This arm carries a drone's rear left rotor and folds forward 115° about a pin. Datum: hinge axis and the arm's top there; x along the arm, y rearward when open.

- Seat: 5.2 across, enters 0.5. Pin: 2.
- From below enter a 5.5 spring (upper end 1.6 below), a sliding cam 5.84 across with keys 7.24 x 1.44 at 26° to x, and the 5.94 boss of a cap 9.7 below.
- Open, the +y side rests on a stop at y 4.3.
- Motor: centre at x 79.5, 6.1 below; axis leans 2.4° outward and 4.4° to +y. Base 13.8, bell 17.8 across, three M1.6 threads on a 10 circle.
- Three 0.8 wires leave beside the hinge at -y, 5 to 8 below. A guard over them, 2.9 to 9.4 below, is glued into the arm's -y side and ends at x 10.
- The foot ends 20.7 below, near x 90, with a rubber pad on its inner face.

Loads: thrust 1.3 N, torque 13.5 mN m, spring 26 N while folding and 21 N open. Outdoors. 60,000 a year.

The arm needs a light beam with room for wires, and a precise hinge and motor seat in one piece. I mould it in PC-ABS as a channel open below, with 1.05 walls and 1.2° of draft. A bonded cover turns it into a box and stops on small ledges inside.

The beam is 8 to 8.6 wide before it flares into the pod. The hinge bore is 6.0, with keyways for the cam. Its floor is 1.6 thick, 1.1 over the seat's recess. The spring presses it on the seat: 26 N on a ring from 2.2 to 5.2 across, 17 mm², is 1.5 MPa. On the seat alone, full thrust would tip the open arm: 1.3 N at 76.9 from the seat's edge is 100 N mm, and the spring's 21 N at 2.6 holds only 55. The arm would rock by the hinge's play, about 1°, and the motor would rise some 1.5. So the beam's top is 1.0 higher out to x 6, 0.1 below the datum, and the drone's frame must bear on it at x 5.5: 21 x 5.5 = 116 N mm then holds 1.3 x 74 = 96.

The frame's designer is asked for that bearing, a pad on the hinge's lug from x 4.8 to 5.5 and y -1 to 2.5, clear of the barrel as it turns. It takes up to 20 N, 8 MPa. Its face lies 0.1 to 0.2 below the datum, so that it always touches: a gap of 0.05 would let the arm rock 1° again, while 0.1 too low only sets the motor 1.0 lower. The top shell's designer is asked for a notch over the pad, 3 wide and 1.4 high, as the shell's rim lies only 0.5 above the datum there. Frame and shell still lack pad and notch, and until they have them the arm rocks at full thrust.

The pod's floor is 1.2 thick and tilted to lie square to the motor's axis. M1.6 x 3 screws from below then reach 1.8 into the motor. A slot in that floor lets the wires into the channel, and a window in the -y side lets them out round the barrel. The foot grows from the pod's outer end.

CAD program (CadQuery, mm):

```python
"""Rear left arm. x and y start at the hinge axis; the arm's top there, the brief's datum, is at z = 33.9."""

import math
import cadquery as cq

SIDES = (1, -1)  # left, right
WALL = 0.9  # width of the ledges along the arm
DRAFT, SHUT_OFF = 0.7, 3.2  # lean of a wall, and of a notch's edges
GLUE_GAP, SEAT_PLAY = 0.06, 0.1  # a side in a moulding; across a pilot
REAR_HINGE = (27.5, 33, 33.9)
REAR_MOTOR = (97, 72, 31.2)
REAR_LEAN = 5  # degrees that the hinge axis leans, to drop the folded rotor under the body's flank
# The rear beam's top is high out to x 6, where the frame's pad bears on it against the thrust
REAR_ROWS = [(0, 4.3, 24.4, 33.8), (6, 4.3, 24.4, 33.8), (8, 4.3, 24.4, 32.8), (15.5, 4.3, 24.4, 32.8), (18.5, 4.3, 24.4, 33.9), (30, 4, 24.2, 33.3), (56, 4, 24.1, 31.7), (63, 4.4, 23.9, 30.7), (69, 5.4, 23.4, 29.6),
             (74.5, 7, 23, 28.8)]
ARM_WALL = 1.05
ARM_DRAFT = 1.2
ARM_EDGE = 1.3
COVER_T = 1.05
LEDGES = (11.4, 36, 55)
LEDGE = 0.45
POD_R, POD_RIM, POD_FLOOR, POD_SLOT = 9.1, 1.6, 1.2, (-7.4, -4, 1.9)
LEG_OUT = 12
FOOT_IN = 9.3
FOOT_W = (4.4, 3.6)
FOOT_Z = (13.2, 25.2)
GUARD_FROM = 10
GUARD_H = 6.6
ROOT_H, BARREL_R, BORE_R, ROOT_FLOOR = 9.5, 4.7, 3.0, 1.6
SEAT_D = 5.2
SEAT_H = 0.5
PIN_D = 2
PIN_PLAY = 0.2
SPRING_FITTED = 4.4
KEY_W = 1.6
KEY_R = 3.7
TOOTH_REST = 55
BELL_R = 8.9
BASE_R = 6.9
MOTOR_PCD = 10
MOTOR_SCREW_D = 1.6
PILOT_LEAD = 8
CAM_Z = ROOT_FLOOR + SPRING_FITTED
X_AXIS, Z_AXIS = (1, 0, 0), (0, 0, 1)
LEAN = cq.Location((0, REAR_HINGE[1], REAR_HINGE[2]), X_AXIS, REAR_LEAN) * cq.Location((0, -REAR_HINGE[1], -REAR_HINGE[2]))


def tan(angle):
    return math.tan(math.radians(angle))


def polar(radius, angle):
    return radius * math.cos(math.radians(angle)), radius * math.sin(math.radians(angle))


def point(place, *xyz):
    return (place * cq.Location(xyz)).toTuple()[0]


def heading():
    """The left arm's direction about its hinge, and its length."""
    motor = point(LEAN.inverse, *REAR_MOTOR)
    dx, dy = motor[0] - REAR_HINGE[0], motor[1] - REAR_HINGE[1]
    return math.degrees(math.atan2(dy, dx)), math.hypot(dx, dy)


ANGLE, LENGTH = heading()
ARM_AT = LEAN * cq.Location((REAR_HINGE[0], REAR_HINGE[1], 0), Z_AXIS, ANGLE)
SEAT_IN_ARM = ARM_AT.inverse * cq.Location(REAR_MOTOR, Z_AXIS, ANGLE)


def both(half):
    """A closed outline from its left half."""
    return [*half, *((-p[0], *p[1:]) for p in reversed(half))]


def outline(plane, points):
    """A closed wire on a workplane, from corners (u, v) or (u, v, radius)."""
    flat = [cq.Vector(p[0], p[1], 0) for p in points]
    corners = []
    for k, p in enumerate(flat):
        if len(points[k]) < 3:
            corners.append([p])
            continue
        a, b = (p - flat[k - 1]).normalized(), (flat[(k + 1) % len(flat)] - p).normalized()
        r, turn = points[k][2], a.getAngle(b)
        run = r * math.tan(turn / 2)
        corners.append([p - a * run, p + (b - a).normalized() * (r / math.cos(turn / 2) - r), p + b * run])
    path = plane.moveTo(corners[0][0].x, corners[0][0].y)
    for k, corner in enumerate(corners):
        if k:
            path = path.lineTo(corner[0].x, corner[0].y)
        if len(corner) == 3:
            path = path.threePointArc((corner[1].x, corner[1].y), (corner[2].x, corner[2].y))
    return path.close()


def prism(u0, u1, v0, v1, start, end, draft, inset=0.0):
    """A rectangle drawn from start to end along z, narrowing by the draft."""
    width, depth = abs(u1 - u0), abs(v1 - v0)
    last = inset + abs(end - start) * tan(draft)
    return (
        cq.Workplane("XY", origin=((u0 + u1) / 2, (v0 + v1) / 2, start))
        .rect(width - 2 * inset, depth - 2 * inset)
        .workplane(offset=end - start)
        .rect(width - 2 * last, depth - 2 * last)
        .loft(ruled=True)
    )


def peg(u, v, start, end, d, draft=0.0):
    """A round of diameter d at its end, which grows toward its start by the draft."""
    length, pnt, direction = abs(end - start), cq.Vector(u, v, start), cq.Vector(0, 0, end - start)
    if draft:
        return cq.Workplane(obj=cq.Solid.makeCone(d / 2 + length * tan(draft), d / 2, length, pnt, direction))
    return cq.Workplane(obj=cq.Solid.makeCylinder(d / 2, length, pnt, direction))


def straight(rows, at):
    k = min(max(sum(row[0] <= at for row in rows) - 1, 0), len(rows) - 2)
    t = (at - rows[k][0]) / (rows[k + 1][0] - rows[k][0])
    return (at, *(a + (b - a) * t for a, b in zip(rows[k][1:], rows[k + 1][1:])))


def beam(rows, inset=0.0, below=0.0):
    """An arm's beam along x, or its like that much further in, which then reaches below the underside."""
    sections = []
    for s, half, low, top in rows:
        r, lean = max(ARM_EDGE - inset, 0.4), tan(ARM_DRAFT)
        roof = top - inset * 1.05
        corners = both([(half - inset + below * lean, low - below), (half - inset - (roof - low) * lean, roof, r)])
        sections.append(outline(cq.Workplane("YZ", origin=(s, 0, 0)), corners).val())
    return cq.Workplane(obj=cq.Solid.makeLoft(sections, True))


def pod(inset=0.0):
    low = REAR_ROWS[-1][2]
    return peg(LENGTH, 0, low - 0.1 - inset, low + 10, 2 * (POD_R - inset) - 0.3, 1)


def seat_slab(start, end, d=40):
    slab = peg(0, 0, start, end, d)
    return cq.Workplane(obj=slab.val().moved(SEAT_IN_ARM))


def motor_screws(level):
    places = [polar(MOTOR_PCD / 2, k * 120) for k in range(3)]
    return [point(SEAT_IN_ARM, x, y, level)[:2] for x, y in places]


def arm_root(arm):
    """Cuts the hinge's bore with its two keyways, and the recess for the seat."""
    place = (
        cq.Location((0, 0, REAR_HINGE[2]), Z_AXIS, -ANGLE)
        * cq.Location((0, 0, 0), X_AXIS, 180)
        * cq.Location((0, 0, 0), Z_AXIS, -TOOTH_REST)
    )
    for part in (
        peg(0, 0, ROOT_H + 1, ROOT_FLOOR, 2 * BORE_R, 0.55),
        prism(-KEY_R, KEY_R, -KEY_W / 2, KEY_W / 2, ROOT_H + 1, CAM_Z - 1.2, 0.55, -0.04),
        peg(0, 0, -1, 3, PIN_D + PIN_PLAY),
        peg(0, 0, -1, SEAT_H, SEAT_D + 1.5 * SEAT_PLAY, PILOT_LEAD),
    ):
        arm = arm.cut(cq.Workplane(obj=part.val().moved(place)))
    return arm


def arm_body():
    """Beam, barrel and pod, still solid."""
    low = REAR_ROWS[0][2]
    return (
        beam(REAR_ROWS)
        .cut(cq.Workplane("XY", origin=(-1, -6, low - 1)).box(3, 12, 13, centered=False))
        .union(peg(0, 0, low, low + ROOT_H, 2 * BARREL_R - 0.2, DRAFT))
        .union(pod().cut(seat_slab(POD_RIM, 9)))
        .cut(seat_slab(POD_RIM, 9, 2 * BELL_R + 1))
    )


def cover_ledges():
    """Ribs in channel and pod that the cover stops on."""
    for side in SIDES:
        floor = point(SEAT_IN_ARM, 0, side * POD_R, 0)[2]
        for s, half, low, top in (*(straight(REAR_ROWS, s) for s in LEDGES), (LENGTH, POD_R, REAR_ROWS[-1][2], floor)):
            yield prism(s - WALL / 2, s + WALL / 2, side * (half - ARM_WALL - LEDGE), side * (half - ARM_WALL + 0.3),
                        low + 0.05 + COVER_T + GLUE_GAP, top - 0.8, -DRAFT)


def arm_rooms(arm):
    rows = [straight(REAR_ROWS, BARREL_R - 1), *REAR_ROWS[1:]]
    low, (pod_low, pod_top) = rows[0][2], rows[-1][2:]
    barrel = peg(0, 0, low + ROOT_H + 1, low - 2, 2 * BARREL_R - 0.4, DRAFT)
    arm = arm.cut(beam(rows, ARM_WALL, 1.5).cut(barrel).cut(seat_slab(-POD_FLOOR, 9, 2 * POD_R + 0.6)))
    arm = arm.cut(pod(ARM_WALL).cut(seat_slab(-POD_FLOOR, 9)))
    arm = arm.cut(peg(LENGTH, 0, pod_top + 4, pod_top - 4, 2 * BASE_R + 1.2, 2).intersect(seat_slab(0, 9)))

    for x, y in motor_screws(-POD_FLOOR / 2):
        arm = arm.cut(peg(x, y, pod_low + 1, pod_top + 1, MOTOR_SCREW_D + 0.3))
    arm = arm.cut(peg(LENGTH, 0, pod_low + 1, pod_top + 1, 4))
    slot = (
        cq.Workplane("XY", origin=(LENGTH + POD_SLOT[0], -POD_SLOT[2], pod_low + 1))
        .box(POD_SLOT[1] - POD_SLOT[0], 2 * POD_SLOT[2], pod_top - pod_low, centered=False)
        .edges("|Z")
        .fillet(0.6)
    )
    arm = arm.cut(slot)

    for ledge in cover_ledges():
        arm = arm.union(ledge)
    return arm_root(arm)


def foot():
    pod_low = REAR_ROWS[-1][2] - 0.1
    side_view = [(LENGTH + FOOT_IN, FOOT_Z[0] - 1), (LENGTH + LEG_OUT - 0.4, FOOT_Z[0] - 1), (LENGTH + LEG_OUT, pod_low), (LENGTH + LEG_OUT - 0.1, FOOT_Z[1], 1),
                 (LENGTH + 7, FOOT_Z[1] + 2.6), (LENGTH + 7, pod_low + 0.05), (LENGTH + FOOT_IN - 0.15, pod_low + 0.05)]
    end_view = both([(FOOT_W[1], FOOT_Z[0], 1), (FOOT_W[0], pod_low), (FOOT_W[0] - 0.1, FOOT_Z[1] + 3, 0.6)])
    return (
        outline(cq.Workplane("XZ"), side_view)
        .extrude(9, both=True)
        .intersect(outline(cq.Workplane("YZ", origin=(LENGTH, 0, 0)), end_view).extrude(15))
    )


def guard_window():
    low = REAR_ROWS[0][2]
    return prism(1.1, GUARD_FROM + 0.5, -6.5, -2.1, low - 1, low + GUARD_H, SHUT_OFF)


def make_rear_left_arm():
    low = REAR_ROWS[0][2]
    arm = arm_rooms(arm_body().union(foot()))
    return arm.cut(guard_window().cut(peg(0, 0, low + ROOT_H, low - 2, 2 * BARREL_R - 0.3, DRAFT)))  # for the wires


result = make_rear_left_arm()
```
